This is the pane in the lift-up door of a lab instrument. Users watch the run through it, and a 275 nm lamp inside must not shine out.

Datum: centre of the door's lower seam, u to the right, v up, in the plane of the front.
- The surround's opening is 674.8 wide with straight sides. Its top is an arc of radius 2800.4 with its crest at v = 364.4, and its top corners have radius 34.4.
- The door's lower edge is at v = 1.
- A flat frame behind carries the pane. Its view opening is 626 wide, from v = 43 to 333, with corner radius 20.
- A hand recess 304 wide, centred, rises to v = 25 with 10 mm corners and must stay open.
- Pane mass under 1.5 kg, for the door's balance.
- Wiped with alcohol; 300 a year.

Polycarbonate is clear, tough and absorbs 275 nm, so one sheet gives both the view and the shield. Being flat, it can be routed from stock with no tool to pay for.

The outline follows the surround with a gap of 0.4 mm: 674 wide, crest at v = 364, corners of 34 mm. The lower edge is straight, with a notch 304 wide up to v = 25 that leaves the hand recess free.

The pane has no holes, because it is bonded to the frame. The lap is 24 mm at the sides, 18 mm above the notch and at least 15 mm along the arched top, so the adhesive has width everywhere.

At 4 mm thick the pane weighs 0.232 m² × 4 mm × 1.2 g/cm³ = 1.1 kg. A 6 mm sheet would weigh 1.7 kg and break the limit.

CAD program (CadQuery, mm):

```python
"""Window."""

import math

import cadquery as cq

CROWN = 2800
SEAM = 2
PANE = (337, -128, 364, 34)
PANE_T = 4
RECESS_W = 304
GRIP_H = 25

half, _, high, r = PANE
shoulder = high - CROWN + math.sqrt(CROWN**2 - half**2)

# Flat sides, a crowned top, round corners, above the door's lower edge
pane = (
    cq.Workplane("XY", origin=(0, 0, -PANE_T))
    .moveTo(-half, SEAM / 2)
    .lineTo(half, SEAM / 2)
    .lineTo(half, shoulder)
    .threePointArc((0, high), (-half, shoulder))
    .close()
    .extrude(PANE_T)
    .edges("|Z")
    .edges(">Y")
    .fillet(r)
)

# Grip recess with round upright corners
recess = (
    cq.Workplane("XY", origin=(0, 0, -PANE_T))
    .rect(RECESS_W, 2 * GRIP_H)
    .extrude(PANE_T)
    .edges("|Z")
    .fillet(10)
)

result = pane.cut(recess)
```
